- Carries a robot's hub motor and slides on two vertical rods, 15 mm up and 15 mm down.
- Datum: centre of the motor's axle, midway between the rods. The axle runs along x, the rods stand at y = ±36.
- Axle: 16 mm, fixed, with upright flats 14 mm apart over its last 30 mm. It must come out downward, with the motor. A steel cap, 28 × 44 mm, presses it up with two M6 screws at y = ±13.
- Rods: 12 mm. Each takes two bought ball bushes, 21 mm outside and 30 mm long, rated at 410 N.
- Springs, 26 mm outside and 22.4 mm inside, stand on it round the rods, 56 mm above the datum. Rubber stops 20 mm across meet the same face.
- The plate opening leaves y = ±54.
- Load: 98 N at the tyre, 57 mm to the side of the rods, and up to 320 N with the wheel hard on its stops; motor torque up to 10 N m on the flats.
- Two per robot, 2,000 a year.

Everything here depends on the axle standing square to the rods. So the part is one aluminium block, 30 × 100 × 63 mm, with bores, axle slot and threads milled from below in a single set-up.

Each 21.02 mm bore is 60.5 mm deep and takes two bushes end to end against a shoulder. The wheel's overhang then loads each bush with 98 × 57 / (2 × 30) = 93 N, and with 304 N on the stops, below its rating. The 2.5 mm shoulder has a 14 mm hole, which clears the rod and leaves a seat for spring and rubber stop.

The axle slot is 14.1 mm wide and open at the bottom. At 10 N m the flats press with about 1.9 kN on 30 × 3.9 mm, or 17 MPa on average and about twice that at their edges. The lower face lies 7 mm below the axle's centre, so the axle stands 1 mm proud and the cap bears on it, not on the block. The M6 threads are 18 mm deep. The cap's screws, M6 × 20, pass 6 mm of cap and the 1 mm gap, and so hold in 13 mm of thread, over twice their diameter, for strength in aluminium.

The part in FreeCAD (millimetres):

```python
"""Carriage."""

import FreeCAD as App
import Part
from FreeCAD import Vector

SIDES = (-1, 1)
AXLE_D, AXLE_FLATS = 16, 14
CARRIAGE_W, CARRIAGE_L, CARRIAGE_LOW, CARRIAGE_HIGH = 30, 100, -7, 56  # low and high from the axle
CAP_SCREW_Y = 13
CAP_TAP = 18
ROD_Y = 36
BUSH_OD, BUSH_L, BUSH_PLAY = 21, 30, 0.02  # linear ball bushes of 410 N; the wheel's overhang puts 93 N on each, and 304 N on the stops
BUSH_SEAT, ROD_HOLE = 2 * BUSH_L + 0.5, 14


def block(xs, ys, zs):
    """A box between two values on each axis."""
    return Part.makeBox(xs[1] - xs[0], ys[1] - ys[0], zs[1] - zs[0], Vector(xs[0], ys[0], zs[0]))


def turned(profile):
    """A solid of revolution about z, from (radius, z) points."""
    points = [Vector(r, 0, z) for r, z in profile]
    face = Part.Face(Part.makePolygon(points + points[:1]))
    return face.revolve(Vector(0, 0, 0), Vector(0, 0, 1), 360)


def tapped_hole(depth):
    """A blind M6 hole that goes up from z = 0: countersink, thread, drilled run-out and drill point."""
    return turned([(0, 0), (3.3, 0), (3, 0.3), (3, depth), (2.5, depth), (2.5, depth + 4), (0, depth + 5.5)])


def rod_bore():
    """A rod hole with the seat of its bushes, and a lead at the mouth."""
    seat_r = (BUSH_OD + BUSH_PLAY) / 2
    shoulder = CARRIAGE_LOW + BUSH_SEAT
    return turned([
        (0, CARRIAGE_LOW),
        (seat_r + BUSH_LEAD, CARRIAGE_LOW),
        (seat_r, CARRIAGE_LOW + BUSH_LEAD),
        (seat_r, shoulder),  # H7: two bushes go in against the shoulder, with retaining compound
        (ROD_HOLE / 2, shoulder),
        (ROD_HOLE / 2, CARRIAGE_HIGH),
        (0, CARRIAGE_HIGH),
    ])


CARRIAGE_R, AXLE_SLOT, BUSH_LEAD = 5, AXLE_FLATS + 0.1, 0.4

carriage = block((-CARRIAGE_W / 2, CARRIAGE_W / 2), (-CARRIAGE_L / 2, CARRIAGE_L / 2), (CARRIAGE_LOW, CARRIAGE_HIGH))
carriage = carriage.makeFillet(CARRIAGE_R, [e for e in carriage.Edges if e.BoundBox.ZLength > 1])

cuts = [rod_bore().translated(Vector(0, s * ROD_Y, 0)) for s in SIDES]
cuts.append(block((-CARRIAGE_W, CARRIAGE_W), (-AXLE_SLOT / 2, AXLE_SLOT / 2), (CARRIAGE_LOW, AXLE_D / 2)))
cuts += [tapped_hole(CAP_TAP).translated(Vector(0, s * CAP_SCREW_Y, CARRIAGE_LOW)) for s in SIDES]
for tool in cuts:
    carriage = carriage.cut(tool)

result = carriage.removeSplitter()
Part.show(result)
```
